An angle sensor reads a small magnet on the rear end of a steel motor shaft, and this part carries that magnet. Measured from the shaft's shoulder, the shaft ends in a stub 6.96 mm in diameter and 7 mm long; the magnet is a disc of 6 x 2.5 mm, magnetised across its diameter, and its outer face must lie 11.5 mm from the shoulder, 1.4 mm short of the sensor. The part turns at up to 6,000 rpm inside a 14 mm hole, the shaft passes 100 °C, and 5,000 are needed a year.

Steel round the magnet would draw its field away from the sensor. I turn the hub from brass, which leaves the field alone and holds its size at 100 °C.

It is a 10 mm sleeve, 11.5 mm long, with 2 mm of air to the hole round it. Its end face stops on the shaft's shoulder, so its length sets how far out the magnet lies. The 7 mm bore leaves 0.04 mm on the diameter for adhesive on the stub.

The magnet lies flush in a 6.04 mm pocket, 2.5 mm deep, also bonded. A short 4 mm passage separates it from the stub. That gives the magnet a ledge to sit on and keeps it 2 mm off the steel.

The load is tiny, so bonding is enough and no screw upsets the balance.

CAD program (CadQuery, mm):

```python
"""Encoder hub. Brass holds the magnet clear of the steel shaft and leaves its field alone; z = 0 stops on the shaft's shoulder, and the magnet's end lies toward -z."""

import cadquery as cq

GLUE = 0.04  # bond line, on the diameter
EDGE = 0.3  # lead-in chamfer
STOCK = 0.5
STUB_D, STUB_L = 7, 7
SENSOR_MAGNET_D, SENSOR_MAGNET_T = 6, 2.5
ENCODER_HUB_D, ENCODER_HUB_L, ENCODER_HUB_VENT = 10, 11.5, 4

hub = (
    cq.Workplane("XY", origin=(0, 0, -ENCODER_HUB_L))
    .circle(ENCODER_HUB_D / 2)
    .circle(ENCODER_HUB_VENT / 2)
    .extrude(ENCODER_HUB_L)
    # magnet pocket
    .faces("<Z")
    .workplane()
    .hole(SENSOR_MAGNET_D + GLUE, SENSOR_MAGNET_T)
    # shaft bore
    .faces(">Z")
    .workplane()
    .hole(STUB_D, STUB_L + STOCK)
)

# both ends, then both ends of the vent
hub = hub.faces("<Z or >Z").edges().chamfer(EDGE)
hub = hub.edges(cq.selectors.RadiusNthSelector(0)).chamfer(EDGE)

result = hub
```
